Turning this screw sets the pressure of a forklift's relief valve. Distances are inward from the outer end of the valve's body.

- Body: 3/8-32 thread down to a shoulder at 10.6 mm, then an 11 mm bore to 22.3 mm.
- The screw goes in from the inside, and must never come out under pressure.
- At the highest setting its inner face is at 18.5 mm, carrying a 9 mm spring with 84 N. Three turns out must be the limit.
- Return oil at up to 34 bar must not leak past; the seal is an 8.5 × 1.5 mm O-ring.
- Outside, a 6 mm locknut and then a cap share its thread. The cap needs 3 mm or more.
- It is set with a hexagon key.
- 2,000 a year.

Oil and spring together push outward with about 400 N, so the safe answer is a plunger too big for the thread. It is 10.8 mm in diameter and 5.5 long, and meets the body's shoulder after 2.4 mm, which is three turns. Nothing stops it inward, so the pressure has to be set against a gauge.

The O-ring's groove is 8.6 mm at the root. In the 11 mm bore that leaves 1.2 mm for a 1.5 mm cord, a 20% squeeze, and the ring stays in the bore over the whole range.

Behind the plunger, a neck of 8.3 mm gives the threading tool room to run out. The screw is 28 mm long, so it stands 3.5 mm above the locknut at the highest setting. It is turned from free-cutting steel. The 4.76 mm socket is broached over a drilled hole that runs 1.5 mm deeper, for the chips.

The model, in FreeCAD:

```python
"""Adjuster. Its inner face is at z = 0 and z runs outward; at the highest setting z = 0 lies 18.5 mm inward from the outer end of the valve's body."""

from math import cos, radians, sin, tan

import FreeCAD as App
import Part
from FreeCAD import Vector

UNEF_3_8 = (9.525, 0.794, 8.7)
ADJUSTER_L = 28
ADJUSTER_NECK = (8.3, 2)
ADJUSTER_KEY = 4.76
ADJUSTER_SOCKET = 5
PLUNGER_D = 10.8
PLUNGER_L = 5.5
RING_ROOT_D, RING_Z, RING_W = 8.6, 1.5, 2


def turned(points, top=0):
    """A round body from its half section, given as (radius, place along the axis)."""
    outline = Part.makePolygon([Vector(x, 0, top + z) for x, z in points + points[:1]])
    return Part.Face(outline).revolve(Vector(0, 0, 0), Vector(0, 0, 1), 360)


def socket(af, top, depth):
    corner = af / 2 / cos(radians(30))
    angles = [radians(60 * i) for i in range(6)]
    points = [Vector(corner * cos(a), corner * sin(a), top) for a in angles]
    return Part.Face(Part.makePolygon(points + points[:1])).extrude(Vector(0, 0, -depth))


def drilled(d, depth, top, point=140):
    """The room that a drill leaves, downward from z = top."""
    return turned([(0, 0), (d / 2, 0), (d / 2, -depth), (0, -depth - d / 2 / tan(radians(point / 2)))], top)


r, plunger, root, neck, start = UNEF_3_8[0] / 2, PLUNGER_D / 2, RING_ROOT_D / 2, ADJUSTER_NECK[0] / 2, PLUNGER_L + ADJUSTER_NECK[1]
result = (
    turned([(0, 0), (plunger - 0.3, 0), (plunger, 0.3), (plunger, RING_Z), (root, RING_Z), (root, RING_Z + RING_W), (plunger, RING_Z + RING_W),
            (plunger, PLUNGER_L), (neck, PLUNGER_L), (neck, start), (r, start), (r, ADJUSTER_L - 0.5), (r - 0.5, ADJUSTER_L), (0, ADJUSTER_L)])
    .cut(socket(ADJUSTER_KEY, ADJUSTER_L, ADJUSTER_SOCKET))
    .cut(drilled(ADJUSTER_KEY + 0.04, ADJUSTER_SOCKET + 1.5, ADJUSTER_L))
    .removeSplitter()
)
Part.show(result)
```
